I need the hard core of the sweeping brush at a robot vacuum's front corner. It joins three soft arms, 120 degrees apart, to the drive. The arms are moulded over it later, and their common body surrounds it from 4.6 to 8.6 mm above the floor, out to a radius of 13.5 mm.

Heights are from the floor. The drive's shaft comes down on the brush's axis as a 5 mm square that ends at 6.4; above 9.4 it is round and 7.2 mm thick. Its end is tapped M2.5, for a screw from below with a head 5 mm across and 2.1 mm high. The robot's underside is at 10.

The brush turns at 150 rpm, and the motor can give 0.15 N·m when it jams. It also gets dragged over door sills and carpet edges. 50,000 a year; owners take it off to cut away hair.

Sills decide the underside: it is a shallow cone that rises from 2.5 mm at the middle to 4 mm at its 11 mm radius, so an edge lifts the brush instead of catching it. Nylon (PA6) stands the rubbing, and the piece is injection moulded.

The shaft enters a 5.1 mm square socket, 3 mm deep, which passes the torque. The screw only holds the brush on, through a 1.5 mm web. Its head lies in a recess 2.4 mm deep, clear of the floor.

Above the cone stands a 12 mm neck with three ribs, 2 mm thick, out to a radius of 8.5 mm. They key the soft body and lie between the arms. In a jam each bears 150 / (3 × 7.25) = 6.9 N on about 10 mm², or 0.7 MPa, so the soft material needs no bond to turn with the hub. Upward nothing keys it, since neck and ribs taper toward the top: a sill that lifts the arms could push their body up the neck, 1.4 mm to the robot's underside, and an owner who tugs at hair could pull it off. The arms must therefore be moulded in a thermoplastic elastomer grade that bonds to PA6.

The model, in OpenSCAD:

```openscad
// Side brush. The hard hub; its underside is a cone, which rides over edges.

$fn = 96;

DRAFT = 0.6;
FLOOR_Z = 10;
BRUSH_Z = 2.5;
BRUSH_ARM_Z = 6.1;
BRUSH_ARM_T = 3;

eps = 0.01;
sink = 0.3; // the neck's root inside the shoulder
shoulder = BRUSH_ARM_Z - BRUSH_ARM_T / 2;
neck_top = FLOOR_Z - 0.6;

// A block with its nominal size at z = 0, whose walls lean inwards by the draft from -sink to h.
module drafted_block(x0, x1, y0, y1, h) {
    flare = sink * tan(DRAFT);
    inset = (h + sink) * tan(DRAFT);
    w = x1 - x0 + 2 * flare;
    d = y1 - y0 + 2 * flare;
    translate([(x0 + x1) / 2, (y0 + y1) / 2, -sink])
        linear_extrude(height = h + sink, scale = [1 - 2 * inset / w, 1 - 2 * inset / d])
            square([w, d], center = true);
}

module brush_neck(h) {
    translate([0, 0, -sink])
        cylinder(h = h + sink, r1 = 6 + sink * tan(DRAFT), r2 = 6 - h * tan(DRAFT));
    for (a = [60, 180, 300])
        rotate([0, 0, a])
            drafted_block(5, 8.5, -1, 1, h);
}

difference() {
    union() {
        rotate_extrude()
            polygon([[0, BRUSH_Z], [4.5, BRUSH_Z], [11, shoulder - 0.6], [11, shoulder], [0, shoulder]]);
        translate([0, 0, shoulder])
            brush_neck(neck_top - shoulder);
    }

    // Square socket
    translate([-5.1 / 2, -5.1 / 2, BRUSH_Z + 3.9])
        cube([5.1, 5.1, neck_top - BRUSH_Z - 3.9 + eps]);

    // Screw head recess and screw hole
    translate([0, 0, BRUSH_Z - eps])
        cylinder(h = 2.4 + eps, d = 5.8);
    translate([0, 0, BRUSH_Z + 2.4 - eps])
        cylinder(h = 1.5 + 2 * eps, d = 2.7);
}
```
